The tray carries a truck's battery and ties the lifting points to the forks. Sizes are ahead of the bay's rear face, up from the floor, and out from the middle.
- Battery: 645 wide, 196 deep, 468 mm high; 68 kg; lowered in from above.
- The bay's sides are 748 mm apart inside, with 10 mm bend radii at the rear. The back plate is 6 mm thick.
- Fork heel webs end 224 mm up and are welded on from below.
- A 60 mm square beam, its top at 700 mm up, and the lifting lugs meet the tray's front face at 226 mm ahead. The middle lugs reach 26 mm out; the outer ones start at 273 mm. The ram lifts with 22.7 kN.
- With the battery out, a hand must reach the ram's pin (middle, 600 up) and two pump screws (145 and 205 out, 615 up).
- Sensor leads climb the front, about 189 mm out on each side.
- 120 a year.

Floor and front wall are one 6 mm S355 plate with a single fold. That saves a 748 mm weld in the corner where the ram's pull from the wall meets the forks' load in the floor. The floor lies on the heel webs at 224 mm. The wall runs up to 700 mm, level with the beam's top, so lugs and beam can be welded to one flat face. Inside there is 214 mm for the 196 mm battery.

Two windows, 175 x 90 mm with 20 mm corners, open the wall from 45 to 220 mm out and 540 to 630 mm up. They sit between the middle and outer lugs, so the lugs keep whole plate behind them, and a hand reaches the ram's pin and the pump's screws through them.

The floor's rear corners are cut off by 12 mm to clear the sides' bends. Four tapped M5 holes take the clips for the sensor leads.

The part in OpenSCAD (millimetres):

```openscad
// Battery tray.

$fn = 96;
eps = 0.01;

SIDES = [-1, 1];
FORK_WIDTH = 165;
FORK_SPREAD = 680;
FORK_Y = (FORK_SPREAD - FORK_WIDTH) / 2;
CONDUIT_Y = FORK_Y - FORK_WIDTH / 2 + 14;
BAY_HALF = 380;
BAY_T = 6;
TRAY_X = -226;
TRAY_Z = 224;
BATTERY_TOP = 700;
TRAY_WINDOW = [45, 220, 540, 630, 20];  // y from, y to, z from, z to, corner radius
LEAD_CLIPS = [for (s = SIDES, z = [280, 500]) [s * CONDUIT_Y, z]];
CLIP_REACH = 12;
BEND_R = 14;
CORNER = 12;

half = BAY_HALF - BAY_T;

function arc(c, r, from, to, steps = $fn / 4) =
    [for (i = [0 : steps])
        let (a = from + (to - from) * i / steps)
        c + r * [cos(a), sin(a)]];

// The section of the bent sheet, in (x, z)
module section() {
    bend = [TRAY_X + BEND_R, TRAY_Z + BEND_R];
    polygon(concat(
        [[TRAY_X, BATTERY_TOP]],
        arc(bend, BEND_R, 180, 270),
        [[-BAY_T, TRAY_Z], [-BAY_T, TRAY_Z + BAY_T]],
        arc(bend, BEND_R - BAY_T, 270, 180),
        [[TRAY_X + BAY_T, BATTERY_TOP]]
    ));
}

module rect(u0, u1, v0, v1, r) {
    offset(r) offset(delta = -r)
        translate([u0, v0]) square([u1 - u0, v1 - v0]);
}

// Cuts a (y, z) sketch through the upright wall
module through_wall() {
    translate([TRAY_X - eps, 0, 0])
        rotate([90, 0, 90])
            linear_extrude(BAY_T + 2 * eps) children();
}

module corner_cuts() {
    translate([0, 0, TRAY_Z - eps])
        linear_extrude(BAY_T + 2 * eps)
            for (s = SIDES)
                polygon([
                    [-BAY_T - CORNER - eps, s * (half + eps)],
                    [-BAY_T + eps, s * (half + eps)],
                    [-BAY_T + eps, s * (half - CORNER - eps)]
                ]);
}

difference() {
    rotate([90, 0, 0])
        linear_extrude(2 * half, center = true) section();

    corner_cuts();

    through_wall() {
        for (at = LEAD_CLIPS)
            translate([at[0] + CLIP_REACH, at[1]]) circle(d = 5);

        // with the battery out, a hand reaches the ram's pin and the pump's screws
        for (s = [0, 1])
            mirror([s, 0])
                rect(TRAY_WINDOW[0], TRAY_WINDOW[1], TRAY_WINDOW[2], TRAY_WINDOW[3], TRAY_WINDOW[4]);
    }
}
```
